- Driven axle of a chain-driven vehicle: takes torque in from one sprocket, passes it on through two others, and carries a wheel.
- Datum: outer face of the hull's mounting ring; plus is outward.
- Taper roller bearings 30210, back to back: cones at -55.75 to -34 and 75 to 96.75; lock nut KM10 with tab washer inboard.
- Shaft seal and V-ring, bore 60, from 99 to 116.
- Hub: 1:10 taper, 50 at +128, 54 long; key 12 x 8 x 40; M30 x 2 castle nut with a 6.3 split pin at 206.
- Three sprockets, bore 45, fill -71 to -235; two opposite keys 14 x 9 x 140; a circlip DIN 471 holds them.
- Third bearing, bore 45, from -264 to -313.
- Loads: 1,570 N m; chain pull 15.5 kN at -199; wheel 8.5 kN at +152. If the rear or the front wheel alone grips, its chain pulls 17.2 kN, at -94 or -140.
- Greased inboard, mud outboard. 40 a year.

Everything goes on from one end or the other, so diameters fall both ways from the 60 mm seal journal: 50 for bearings and taper outboard and inboard, then 45 for the sprockets. The journal's shoulder at 96.75 stops the outer cone, and the lock nut sets the play.

The shaft runs on to -315, through the third bearing. If it ended at the sprockets, the chain would bend the sprocket seat at -71, 44.4 mm thick in its undercut, by 15.5 kN x 128 mm = 1.98 kN m, or 231 MPa reversed at each turn, and keyways would add to that. Held at both ends, the same pull gives about 0.84 kN m, at -199, or 94 MPa on the full section. If the rear wheel alone grips, its chain adds 17.2 kN the same way at -94, which makes about 1.14 kN m there, or 127 MPa.

42CrMo4 bar is turned, milled and ground. Cone seats are 50.02 for a press fit; between them the shaft is 49, so the outer cone, pushed on from inboard, is tight only at the seats. The sprocket seat is 44.97. Its closed keyseats, 154 long with round ends, shut the square-ended keys in. A 42.5 mm groove takes the circlip.

Two ground seats end at shoulders, at 96.75 and at -71. No wheel can grind a sharp corner there, and it would notch a shaft that bends at each turn. So the first has a 1 mm radius, which clears the cone's 1.5, and the second an undercut 0.3 deep with a 0.6 mm radius. This goes 0.15 into the shoulder too, or the radius would hold off a sprocket whose bore has a sharp edge. It is 2.5 wide and ends 0.5 short of the keyseats.

The part in CadQuery (millimetres):

```python
"""Middle axle. Runs on past its three sprockets into a third bearing."""

import cadquery as cq

BEARING_BORE = 50
BEARING_T = 21.75
CONE_SEAT = BEARING_BORE + 0.02  # m5
CUP_IN, CUP_OUT = -34, 75  # shoulders of the two cups
JOURNAL_D = 60  # under the seals
CONE_SEAT_AT = 70
SHOULDER_AT = CUP_OUT + BEARING_T
SHOULDER_R = 1  # clears the cone's 1.5
NUT_AT = CUP_IN - BEARING_T
THREAD_AT = -71
UNDERCUT, UNDERCUT_R, UNDERCUT_W = 0.3, 0.6, 2.5  # where the sprocket seat meets its shoulder; its radius leaves half that depth in the shoulder
TAB_W, TAB_FLOOR = 6, 22.5  # for tab washer DIN 5406 MB10
JOURNAL_END, HUB_AT = 120, 128
TAPER_D, TAPER_L, TAPER = 50, 54, 1 / 10  # DIN 1448 shaft end with key and castle nut
HUB_KEY_W, HUB_KEY_H, HUB_KEY_L = 12, 8, 40  # DIN 6885 A
HUB_KEY_FLOOR, HUB_KEY_AT = 18.6, HUB_AT + TAPER_L / 2
HUB_THREAD = 30
SPLIT_PIN_AT, SPLIT_PIN_HOLE, AXLE_TIP = 206, 6.3, 215
SPROCKET_BORE, SPROCKET_L, MOTOR_SPROCKET_L = 45, 46, 72
SPROCKET_SEAT = SPROCKET_BORE - 0.03
MIDDLE_AXLE_END = -315
CIRCLIP_AT = THREAD_AT - 2 * SPROCKET_L - MOTOR_SPROCKET_L
CIRCLIP_SLOT = 1.85
CIRCLIP_GROOVE = 42.5
KEY_W, KEY_H = 14, 9  # DIN 6885 B, two opposite each other
KEYSEAT_END = THREAD_AT - 3
KEY_L = {"front": 45, "middle": 140, "rear": 36}  # this axle takes the middle one, shut in by its seat's ends; the others are for the front and rear axles
MIDDLE_KEYSEAT_FROM = KEYSEAT_END - KEY_L["middle"] - KEY_W
KEY_FLOOR = 17  # from the axis


def outline(*points):
    """A polygon; a third number rounds that corner."""
    corners = [p[:2] for p in points]
    sketch = cq.Sketch().polygon(corners + corners[:1])
    for x, y, r in [p for p in points if len(p) > 2]:
        sketch = sketch.reset().vertices(cq.selectors.NearestToPointSelector((x, y, 0))).fillet(r)
    return sketch.reset()


def turned(*profile):
    """A round body about z from (radius, z) points."""
    return cq.Workplane("XZ").placeSketch(outline(*profile)).revolve(360, (0, 0, 0), (0, 1, 0))


def keyseat(floor, middle, length, width, height):
    """A round-ended slot along z, cut outwards from its floor."""
    return cq.Workplane("YZ", origin=(floor, 0, middle)).slot2D(length, width, 90).extrude(height)


def axle_shaft(end, keyseat_from):
    """From its inner end: sprocket seat, lock nut's thread, two bearing seats, seal journal, taper and castle nut's thread."""
    seat, bore, cone, journal = SPROCKET_SEAT / 2, BEARING_BORE / 2, CONE_SEAT / 2, JOURNAL_D / 2
    big, small, thread, taper_end = TAPER_D / 2, (TAPER_D - TAPER * TAPER_L) / 2, HUB_THREAD / 2, HUB_AT + TAPER_L
    axle = turned((0, end), (seat - 1, end), (seat, end + 1), (seat, THREAD_AT - UNDERCUT_W),
                  (seat - UNDERCUT, THREAD_AT - UNDERCUT_W + 1.1), (seat - UNDERCUT, THREAD_AT + UNDERCUT, UNDERCUT_R), (seat + 1, THREAD_AT),
                  (bore - 1, THREAD_AT), (bore, THREAD_AT + 1), (bore, NUT_AT),
                  (cone, NUT_AT + 1), (cone, CUP_IN), (bore - 0.5, CUP_IN + 2), (bore - 0.5, CONE_SEAT_AT), (cone, CONE_SEAT_AT + 2),
                  (cone, SHOULDER_AT, SHOULDER_R), (journal - 0.5, SHOULDER_AT), (journal, SHOULDER_AT + 1.5),
                  (journal, JOURNAL_END - 2), (journal - 0.7, JOURNAL_END), (big, JOURNAL_END, 4), (big, HUB_AT),
                  (small, taper_end), (thread, taper_end, 1), (thread, AXLE_TIP - 1.5), (thread - 1.5, AXLE_TIP), (0, AXLE_TIP))
    for s in (-1, 1):
        axle = axle.cut(keyseat(s * KEY_FLOOR, (keyseat_from + KEYSEAT_END) / 2, KEYSEAT_END - keyseat_from, KEY_W, s * KEY_H))
    tab_at = (THREAD_AT + NUT_AT) / 2
    axle = axle.cut(keyseat(TAB_FLOOR, tab_at, 2 * (NUT_AT + 1 - tab_at) + TAB_W, TAB_W, KEY_H))  # for the tab washer
    axle = axle.cut(keyseat(HUB_KEY_FLOOR, HUB_KEY_AT, HUB_KEY_L, HUB_KEY_W, HUB_KEY_H))
    split_pin_hole = cq.Workplane("YZ", origin=(0, 0, SPLIT_PIN_AT)).circle(SPLIT_PIN_HOLE / 2).extrude(HUB_THREAD, both=True)
    return axle.cut(split_pin_hole)


circlip_groove = (
    cq.Workplane("XY", origin=(0, 0, CIRCLIP_AT - CIRCLIP_SLOT))
    .circle(SPROCKET_BORE / 2)
    .circle(CIRCLIP_GROOVE / 2)
    .extrude(CIRCLIP_SLOT)
)
axle = axle_shaft(MIDDLE_AXLE_END, MIDDLE_KEYSEAT_FROM).cut(circlip_groove)

result = axle
```
